Please design the front end of a servo motor: it carries the whole motor on the machine and holds the shaft's locating bearing. Depths count rearward from the mounting face.

The machine has a 110 mm bore for a j6 spigot 3.5 mm long, and four M8 bolts on a 130 mm circle at 45 degrees. The housing's end face lies at 10 mm, with a 108 mm bore and M5 threads at radius 60.3 mm, 21 degrees, and 62.4 mm, 59 degrees, in every quarter. The bearing, 52 x 15, starts at 11 mm; a 47 x 7 shaft seal starts at 2 mm. A clamp ring behind the bearing has four M5 threads on a 62 mm circle, on the axes; its front is at 24.3 mm. Its screws pass through the shield from the front, and have a sealing coat under their heads.

The bearing passes on 926 N across and 330 N along the shaft, and the flange 36 Nm. Coolant spray, IP65. The body has a 126 mm square. 5,000 a year.

The shield must hold its round fits true to one another and keep coolant out. At 5,000 a year I die cast it in A380 and turn the spigots, the seal bore and the bearing seat from both sides.

The ears are the full 10 mm thick. Between rim and hub the web is only 4 mm, stiffened by eight ribs at the back, and pockets in the rim keep thick metal from freezing as a lump.

The bearing seat runs from 11 to 24 mm, so the ring stands 2 mm proud for the clamp. The hub screws leave 2.25 mm of wall to the seat. Their counterbores, and those of the eight housing screws, sink every head below the mounting face.

The rear spigot is 6 mm long, with 0.015 mm of play on the radius. Its groove takes a 1.5 mm O-ring, squeezed by 23%, inside the circle of housing screws.

The part in CadQuery (millimetres):

```python
"""Flange shield."""

import math
import cadquery as cq

HALF = 63  # half the width, and the shaft's height
SIDE_FLAT, BOW_END, BOW_R, CORNER, CORNER_R = 19, (39, 61.1), 300, 55.2, 5
MOUNT_R, MOUNT_D, MOUNT_SINK = 65, 9, 12.6  # IEC 60072 FF130, for M8 bolts
SPIGOT_R, SPIGOT_H = 55, 3.5  # IEC 60072 FF130: 110 j6
TIE_SCREWS = [(62.4, 59), (60.3, 21)]  # radius and angle, in each quarter
TIE_HOLE = 5.5
TIE_SINK = 5.8
HEAD_SINK_D = 10
STOCK, DRAFT, NOSE = 0.5, 1.5, 0.4  # on cast faces that are cut; on outer walls; left in turned corners
GROOVE_W = 2
GROOVE_DEEP = 1.15
SHIELD_SPIGOT_H, SPIGOT_PLAY = 6, 0.015
FLANGE_T = 10
RECESS_R, RECESS_Z, HUB_R, HUB_Z = 52, 6, 40.5, 1.5
HUB_SCREW_R = 31
HUB_HOLE = 5.5
HUB_SEAT_Z = 6.5
HUB_SINK_D = 10.8
SEAL_R, SEAL_Z, SEAL_W, SEAL_LEAD_R = 23.5, 2, 7, 25.3  # DIN 3760 30 x 47 x 7
FRONT_BEARING, FRONT_BEARING_Z = (25, 52, 15), 11
HUB_END_Z, SEAL_STOP_R, RIBS = 24, 22, 8
FRONT_BORE_R = 54
REAR_DOWEL_AT = (61.2, 31)


def polar(radius, angle):
    return radius * math.cos(math.radians(angle)), radius * math.sin(math.radians(angle))


def spun(point, angle):
    x, y = point
    return polar(math.hypot(x, y), math.degrees(math.atan2(y, x)) + angle)


MOUNT_HOLES = [polar(MOUNT_R, 45 + 90 * k) for k in range(4)]
TIE_HOLES = [polar(r, a + 90 * k) for k in range(4) for r, a in TIE_SCREWS[::-1]]
HUB_HOLES = [polar(HUB_SCREW_R, 90 * k) for k in range(4)]


def section(points):
    """A half section revolved about z, through corners (radius, z), or (radius, z, r) where the corner is rounded."""
    profile = cq.Workplane("XZ").moveTo(*points[0][:2])
    for before, corner, after in zip(points, points[1:], points[2:] + points[:1]):
        if len(corner) == 2:
            profile = profile.lineTo(*corner)
            continue
        p, r = cq.Vector(*corner[:2]), corner[2]
        u = (cq.Vector(*before[:2]) - p).normalized()
        v = (cq.Vector(*after[:2]) - p).normalized()
        half = u.getAngle(v) / 2
        start, end = p + u * (r / math.tan(half)), p + v * (r / math.tan(half))
        middle = p + (u + v).normalized() * (r / math.sin(half) - r)
        profile = profile.lineTo(start.x, start.y).threePointArc((middle.x, middle.y), (end.x, end.y))
    return profile.close().revolve(360, (0, 0, 0), (0, 1, 0))


def cones(points, z, bottom_r, top_r, height):
    """Upright cones that stand at height z."""
    cone = cq.Solid.makeCone(bottom_r, top_r, height)
    return cq.Workplane("XY", origin=(0, 0, z)).pushPoints(points).eachpoint(lambda loc: cone.moved(loc), True)


def holes(points, z, radius, height):
    return cq.Workplane("XY", origin=(0, 0, z)).pushPoints(points).circle(radius).extrude(height)


def flange_outline(z, inset=0):
    """Four flats that bow away into the corners."""
    # the bow, from the flat's end
    bow_end = cq.Vector(*BOW_END)
    chord = bow_end - cq.Vector(SIDE_FLAT, HALF)
    middle = 90 + math.degrees(math.atan2(chord.y, chord.x))
    half = math.degrees(math.asin(chord.Length / 2 / BOW_R))
    a_flat, a_bow = middle + half, middle - half
    normal = cq.Vector(*polar(1, a_bow))
    bow = bow_end - normal * BOW_R
    # the arc that runs on from it towards the corner
    reach = cq.Vector(CORNER, CORNER) - bow_end
    turn_r = -reach.dot(reach) / (2 * reach.dot(normal))
    turn = bow_end - normal * turn_r
    # the rounded corner, centred on the diagonal
    c = (turn.x + turn.y + math.sqrt(2 * (turn_r - CORNER_R) ** 2 - (turn.x - turn.y) ** 2)) / 2
    a_turn = math.degrees(math.atan2(c - turn.y, c - turn.x))

    quarter = []
    for x, y, r, a, b in [
        (bow.y, bow.x, BOW_R, 90 - a_flat, 90 - a_bow),
        (turn.y, turn.x, turn_r, 90 - a_bow, 90 - a_turn),
        (c, c, CORNER_R, 90 - a_turn, a_turn),
        (turn.x, turn.y, turn_r, a_turn, a_bow),
        (bow.x, bow.y, BOW_R, a_bow, a_flat),
    ]:
        ends = [polar(r - inset, angle) for angle in (a, (a + b) / 2, b)]
        quarter.append([(x + dx, y + dy) for dx, dy in ends])

    outline = cq.Workplane("XY", origin=(0, 0, z)).moveTo(*quarter[0][0])
    for k in range(4):
        if k:
            outline = outline.lineTo(*spun(quarter[0][0], 90 * k))
        for _, mid, end in quarter:
            outline = outline.threePointArc(spun(mid, 90 * k), spun(end, 90 * k))
    return outline.close().val()


def slot_outline(points, width, z):
    """A slot of even width along the arc through three points."""
    arc = cq.Edge.makeThreePointArc(*[cq.Vector(*p) for p in points])
    at = [arc.positionAt(d) for d in (0, 0.5, 1)]
    along = [arc.tangentAt(d) * (width / 2) for d in (0, 0.5, 1)]
    left = [p + cq.Vector(-t.y, t.x) for p, t in zip(at, along)]
    right = [p - cq.Vector(-t.y, t.x) for p, t in zip(at, along)]
    tip, tail = at[2] + along[2], at[0] - along[0]
    return (
        cq.Workplane("XY", origin=(0, 0, z))
        .moveTo(right[0].x, right[0].y)
        .threePointArc((right[1].x, right[1].y), (right[2].x, right[2].y))
        .threePointArc((tip.x, tip.y), (left[2].x, left[2].y))
        .threePointArc((left[1].x, left[1].y), (left[0].x, left[0].y))
        .threePointArc((tail.x, tail.y), (right[0].x, right[0].y))
        .close()
        .val()
    )


def slot_cores(points, width, z, depth, taper, start_angle=0):
    """Four arc slots that narrow downwards from height z."""
    narrow = width - 2 * depth * math.tan(math.radians(taper))
    core = cq.Solid.makeLoft([slot_outline(points, width, z), slot_outline(points, narrow, z - depth)], True)
    return cq.Workplane("XY").newObject(
        [core.rotate(cq.Vector(0, 0, 0), cq.Vector(0, 0, 1), start_angle + 90 * k) for k in range(4)])


def shield_spigot(bore_r, z, way):
    """Outline of a shield's spigot, from its lead-in to the joint face."""
    r = bore_r - SPIGOT_PLAY
    return [(r - 0.5, z + way * SHIELD_SPIGOT_H), (r, z + way * (SHIELD_SPIGOT_H - 1)), (r, z, NOSE)]


def spigot_groove(bore_r, z, way):
    a, b = z + way * (SHIELD_SPIGOT_H - GROOVE_W) / 2, z + way * (SHIELD_SPIGOT_H + GROOVE_W) / 2
    return [(bore_r - GROOVE_DEEP, a), (bore_r + 1, a), (bore_r + 1, b), (bore_r - GROOVE_DEEP, b)]


FRONT_SEAT_R = FRONT_BEARING[1] / 2
FLANGE_FRONT = [(SPIGOT_R - 0.5, -SPIGOT_H), (SPIGOT_R, -SPIGOT_H + 0.5), (SPIGOT_R, 0, NOSE)]
SEAL_SEAT = [(SEAL_LEAD_R, HUB_Z), (SEAL_R, HUB_Z + 1), (SEAL_R, SEAL_Z + SEAL_W, NOSE), (SEAL_STOP_R, SEAL_Z + SEAL_W)]
FRONT_SEAT = [(FRONT_SEAT_R + 0.3, HUB_END_Z), (FRONT_SEAT_R, HUB_END_Z - 0.6), (FRONT_SEAT_R, FRONT_BEARING_Z, NOSE), (SEAL_STOP_R, FRONT_BEARING_Z)]


def flange_casting():
    """The flange shield as it leaves the die, which parts at the back face."""
    back, hub_end, spigot_end = FLANGE_T + STOCK, HUB_END_Z + STOCK, FLANGE_T + SHIELD_SPIGOT_H + STOCK
    inset = (back + STOCK) * math.tan(math.radians(DRAFT))
    plate = cq.Solid.makeLoft([flange_outline(back), flange_outline(-STOCK, inset)], True)
    casting = cq.Workplane(obj=plate).cut(cq.Workplane("XY").circle(SPIGOT_R + 1).extrude(30, both=True))
    casting = casting.union(section([
        (20, HUB_Z), (HUB_R, HUB_Z, 1), (HUB_R + 0.5, RECESS_Z, 1), (RECESS_R - 1.2, RECESS_Z, 2), (RECESS_R + 0.1, -SPIGOT_H - STOCK),
        (SPIGOT_R + STOCK, -SPIGOT_H - STOCK), (SPIGOT_R + 0.7, -STOCK), (SPIGOT_R + 2, -STOCK), (SPIGOT_R + 2, back),
        (FRONT_BORE_R + 0.7, back), (FRONT_BORE_R + STOCK, spigot_end), (50.8, spigot_end), (50.3, FLANGE_T, 1.5),
        (37.4, FLANGE_T, 1), (36.9, HUB_Z + 4, 1.5), (30.9, HUB_Z + 4, 1.5), (30, hub_end), (20, hub_end)]))
    casting = casting.union(cones(HUB_HOLES, HUB_Z + 3, 7, 5, hub_end - HUB_Z - 3))
    casting = casting.union(
        cq.Workplane("XY", origin=(0, 0, HUB_Z + 3))
        .polarArray(34, 45, 360, RIBS // 2)
        .rect(10, 4.6)
        .extrude(FLANGE_T - HUB_Z - 3, taper=3)
    )
    casting = casting.union(
        cq.Workplane("XY", origin=(0, 0, FLANGE_T - 1))
        .polarArray(40.5, 0, 360, RIBS)
        .rect(24, 3.4)
        .extrude(6, taper=3)
    )
    casting = casting.cut(section([
        (0, 0), (SEAL_R - 0.35, 0), (SEAL_R - 0.75, SEAL_Z + SEAL_W - STOCK), (SEAL_STOP_R - 0.5, SEAL_Z + SEAL_W - STOCK), (SEAL_STOP_R - 0.6, back),
        (SEAL_STOP_R - 0.5, FRONT_BEARING_Z + STOCK), (FRONT_SEAT_R - 0.95, FRONT_BEARING_Z + STOCK), (FRONT_SEAT_R - 0.3, hub_end), (0, hub_end)]))

    # The cores that keep a shield's rim from freezing as a lump, under the housing's end
    casting = casting.cut(slot_cores([polar(58.8, a) for a in (-21.5, -5, 11.5)], 3.8, back, back - 3, 3.5))
    dowels = [spun(polar(*REAR_DOWEL_AT), 90 * k) for k in range(4)]
    casting = casting.cut(cones(dowels, 3, 3.5 - (back - 3) * math.tan(math.radians(3.5)), 3.5, back - 3))
    beside_mounts = [polar(70, 45 + 90 * k + side) for k in range(4) for side in (-8.5, 8.5)]
    casting = casting.cut(cones(beside_mounts, back - 7, 1.8, 2.3, 7))
    casting = casting.cut(slot_cores([polar(59, -8), polar(56.2, 0), polar(59, 8)], 2.4, back, 7, 3, 45))

    casting = casting.cut(cones(MOUNT_HOLES, -STOCK, MOUNT_D / 2 - 0.25, MOUNT_D / 2 - 0.85, back + STOCK))
    casting = casting.cut(cones(TIE_HOLES, -STOCK, HEAD_SINK_D / 2 - 0.7, HEAD_SINK_D / 2 - 1.15, TIE_SINK))
    casting = casting.cut(cones(HUB_HOLES, HUB_Z, HEAD_SINK_D / 2 - 0.3, HEAD_SINK_D / 2 - 0.75, HUB_SEAT_Z - HUB_Z - STOCK))
    return casting.cut(cones(HUB_HOLES, hub_end - 14, 1.7, 2.35, 14))


shield = (
    flange_casting()
    .cut(section([(45, -6), (45, -SPIGOT_H), *FLANGE_FRONT, (85, 0), (85, -6)]))
    .cut(section([(45, 20), (45, FLANGE_T + SHIELD_SPIGOT_H), *shield_spigot(FRONT_BORE_R, FLANGE_T, 1), (85, FLANGE_T), (85, 20)]))
    .cut(section(spigot_groove(FRONT_BORE_R, FLANGE_T, 1)))
    .cut(section([(0, 0), (SEAL_LEAD_R, 0), *SEAL_SEAT, *FRONT_SEAT[::-1], (40, HUB_END_Z), (40, 30), (0, 30)]))
    .cut(holes(MOUNT_HOLES, -1, MOUNT_D / 2, 40))
    .cut(cones(MOUNT_HOLES, 0, MOUNT_SINK / 2, 0, MOUNT_SINK / 2))
    .cut(holes(TIE_HOLES, -1, TIE_HOLE / 2, 40))
    .cut(holes(TIE_HOLES, -1, HEAD_SINK_D / 2, TIE_SINK + 1))
    .cut(holes(HUB_HOLES, 0, HUB_HOLE / 2, 40))
    .cut(holes(HUB_HOLES, 0, HEAD_SINK_D / 2, HUB_SEAT_Z))
    .cut(cones(HUB_HOLES, HUB_Z, HUB_SINK_D / 2, 0, HUB_SINK_D / 2))
)

result = shield
```
